- What it does: props the front tab of a robot's elbow servo against the far wall of the forearm.
- The tab's back face and the far wall are 28.5 mm apart.
- Tab end: two 2.2 mm screws enter by 6.5 mm, 10 mm apart.
- Wall end: two 2.2 mm screws enter by 7.5 mm, 14 mm apart, on the same centre plane.
- Along the forearm, the screws' plane is 3.75 mm from the servo's case on one side and 8 mm from a brace on the other. The far wall is 24 mm high here.
- At stall the servo pushes the tab sideways, across the forearm's height, with 1080 N mm / 48 mm = 22.5 N.
- 50 a year; the arm should stay light.

A plain block does this job: 28.5 mm long to fill the gap, 20 mm high and 7 mm thick. The thickness comes from the servo's case. With the screws central, 7 mm leaves 0.25 mm of clearance there.

If the far wall takes the whole 22.5 N, the block bends by 22.5 × 28.5 = 641 N mm. Its section modulus that way is 7 × 20² / 6 = 467 mm³, so the stress is 1.4 MPa. PETG with light infill is enough, and the block prints flat with its layers running from tab to wall.

The screws enter the ends between the layers, where a tight hole could split them, so the pilots are drilled to 1.7 mm. They are 11 mm deep from each end, which leaves 6.5 mm of material between them. Across the 7 mm there is 2.65 mm of wall on each side of them; the thinnest wall is 2.15 mm, from the wall-end pilots out to the block's edges.

The model, in CadQuery:

```python
"""Servo mount. Stands between the elbow servo's front tab and the far plate."""

import cadquery as cq

EDGE = 0.4
SMALL_PILOT = 1.7
MOUNT_PILOT_L = 11
STD_W = 20
STD_SHAFT = 10
STD_TAB_T = 2.5
STD_HOLES = [(-STD_SHAFT + x, y) for x in (24, -24) for y in (5, -5)]  # standard servo pattern, 48 x 10
FORE_IN = 15.5
MOUNT_T = 7
MOUNT_SCREW_Z = 7
MOUNT_L = 2 * FORE_IN - STD_TAB_T
SIDES = (-1, 1)

FRONT_TAB_SCREWS = [(y, MOUNT_T / 2) for _, y in STD_HOLES[:2]]
MOUNT_SCREWS = [(side * MOUNT_SCREW_Z, MOUNT_T / 2) for side in SIDES]

front_pilots = (
    cq.Workplane("YZ")
    .pushPoints(FRONT_TAB_SCREWS)
    .circle(SMALL_PILOT / 2)
    .extrude(MOUNT_PILOT_L)
)
mount_pilots = (
    cq.Workplane("YZ", origin=(MOUNT_L, 0, 0))
    .pushPoints(MOUNT_SCREWS)
    .circle(SMALL_PILOT / 2)
    .extrude(-MOUNT_PILOT_L)
)

mount = (
    cq.Workplane("XY")
    .box(MOUNT_L, STD_W, MOUNT_T, centered=(False, True, False))
    .faces("<Z or >Z")
    .edges()
    .chamfer(EDGE)
    .cut(front_pilots)
    .cut(mount_pilots)
)

result = mount
```
